- Carries torque from a gearmotor to a track sprocket that runs on its own bearings. It must put no side load or thrust on the gearbox.
- Distances are from the motor's mounting face, along its shaft.
- Motor shaft: 6 mm, ending at 21 mm; its last 14 mm has a flat, 5.5 mm across. A 12 mm boss ends at 6 mm.
- A fixed tube surrounds the part: 16 mm bore from 6.5 to 51.5 mm, with two 7 mm access holes at 14 mm, 90 degrees apart.
- Sprocket disc, 6061-T6: a slot 10.2 mm wide and 21 mm long overall, between 53.0 and 56.3 mm.
- 1 N m rated, 2.5 N m peak, both directions, 100 rpm.
- 10 a year, two in each robot.

Sprocket and motor never line up exactly, so one end grips and the other floats. The shaft is 7075-T6, 15 mm in diameter, 0.5 mm clear of the tube all round, and 49 mm long, with a waist 5 mm thick from 28 to 51 mm.

At the motor end a reamed 6 mm socket, 17 mm deep, takes the flatted shaft. Two M4 set screws, 90 degrees apart, sit opposite the tube's access holes, and the first bears on the flat. Their grip at 2.5 N m is to be tested.

At the far end two flats, 10 mm apart, enter the 10.2 mm slot. They can slide about 0.8 mm either way along it, and nothing holds them axially. Across it they cannot float: under torque, an offset that way brings one edge to bear first, which pushes the gearbox sideways until the shaft has given way by the offset. Without the waist that would take up to 450 N at 2.5 N m. The waist gives way at about 40 N for each 0.1 mm. The slot must be greased: dry, aluminium on aluminium has a friction coefficient of about 1 and would hardly slide under torque. Greased, at 0.15 to 0.3, the flats still need 65 to 130 N to slide along the slot at 2.5 N m, so that way too it is mostly the waist that gives.

The waist bends to and fro once a turn, with about 100 MPa at its fillets for each 0.1 mm of offset, and the fatigue strength of 7075-T6 is about 160 MPa. So the offset may be 0.15 mm at most, and is to be measured in each robot before the disc goes on. At 0.15 mm the gearbox bears about 60 N. By that much the need for no side load is still missed, and how the gearbox and the waist last under it is to be tested. At 2.5 N m the waist carries about 100 MPa in shear, a third of what it yields at, and twists by about 2 degrees.

Under torque the flats turn about 1 degree in the disc slot's 0.2 mm of play and bear on two edges, over only about 3 mm of length. At 2.5 N m each edge carries about 220 N. At the yield strength of the disc's 6061-T6, about 275 MPa, that takes a strip 0.3 mm wide, so the edges bed in by about 0.005 mm, little beside the play. The round part is turned and reamed in one chucking, so socket and outside run true; the flats are then milled. The waist is turned last, from the flats toward the socket, since it would give under the milling cutter.

CAD program (build123d, mm):

```python
"""Drive shaft. From the gearmotor's 6 mm flatted shaft through the fixed tube to the slot in the sprocket disc.
z = 0 lies 51.5 mm from the motor's mounting face, at the tube's outer end, and z points away from the motor.
TRACK_OUT, DRIVE_IN, DRIVE_SET_X, WAIST and DOG_X are measured from the robot's middle, 92 mm short of that face."""

import math
from build123d import *

TRACK_OUT = 143
DISC_T = 4.76
WHEEL_OUT = TRACK_OUT + 0.5
DRIVE_D, DRIVE_IN, DRIVE_SET_X, DRIVE_SOCKET = 15, 99, 106, 17  # the shaft inside the tube
SOCKET_DRILL = (5.8, 18)  # ahead of the reamer
DOG_W = 10
DOG_X = 144
WAIST, WAIST_D, WAIST_R = (120, 143), 5, 2  # gives sideways, to spare the gearbox; its ends, diameter and fillets
EDGE = 0.5  # lead-in chamfers
SHAFT_D = 6
SIDES = (-1, 1)
UP = (Align.CENTER, Align.CENTER, Align.MIN)
Z = Vector(0, 0, 1)
CUT = Mode.SUBTRACT


def polar(r, degrees, centre=(0, 0)):
    return centre[0] + r * math.cos(math.radians(degrees)), centre[1] + r * math.sin(math.radians(degrees))


def at(point, way=Z, x_way=None):
    """A place whose z axis points along way."""
    return Plane(origin=point, x_dir=x_way, z_dir=way).location


def slab(x0, x1, y0, y1, z0, z1, mode=Mode.ADD):
    with Locations(((x0 + x1) / 2, (y0 + y1) / 2, (z0 + z1) / 2)):
        Box(abs(x1 - x0), abs(y1 - y0), abs(z1 - z0), mode=mode)


def rods(starts, way, d, length, mode=Mode.ADD):
    with Locations(*[at(p, way) for p in starts]):
        Cylinder(d / 2, length, align=UP, mode=mode)


def bores(starts, way, d, depth, lead=0.0):
    """Holes from their mouths along way, with a lead-in."""
    rods(starts, way, d, depth, CUT)
    if lead:
        with Locations(*[at(p, way) for p in starts]):
            Cone(d / 2 + lead, d / 2, lead, align=UP, mode=CUT)


def along(x):
    return x - WHEEL_OUT


SET_ANGLES = (45, -45)  # the first set screw bears on the shaft's flat
SET_WAYS = [Vector(*polar(1, a), 0) for a in SET_ANGLES]
DRIVE_END = DISC_T - 0.2

with BuildPart() as shaft:
    rods([(0, 0, along(DRIVE_IN))], Z, DRIVE_D, DRIVE_END - along(DRIVE_IN))
    chamfer(shaft.edges().filter_by(GeomType.CIRCLE), EDGE)
    bores([(0, 0, along(DRIVE_IN))], Z, *SOCKET_DRILL)
    bores([(0, 0, along(DRIVE_IN))], Z, SHAFT_D, DRIVE_SOCKET, EDGE)
    for s in SIDES:
        slab(-DRIVE_D, DRIVE_D, s * DOG_W / 2, s * DRIVE_D, along(DOG_X), DRIVE_END, CUT)
    for way in SET_WAYS:
        bores([(0, 0, along(DRIVE_SET_X))], way, 4, DRIVE_D)
    with BuildSketch(Plane.XY.offset(along(WAIST[0]))):
        Circle(DRIVE_D)
        Circle(WAIST_D / 2, mode=CUT)
    extrude(amount=WAIST[1] - WAIST[0], mode=CUT)
    fillet(shaft.edges().filter_by(GeomType.CIRCLE).filter_by(lambda e: abs(e.radius - WAIST_D / 2) < 0.01), WAIST_R)

result = shaft.part
```
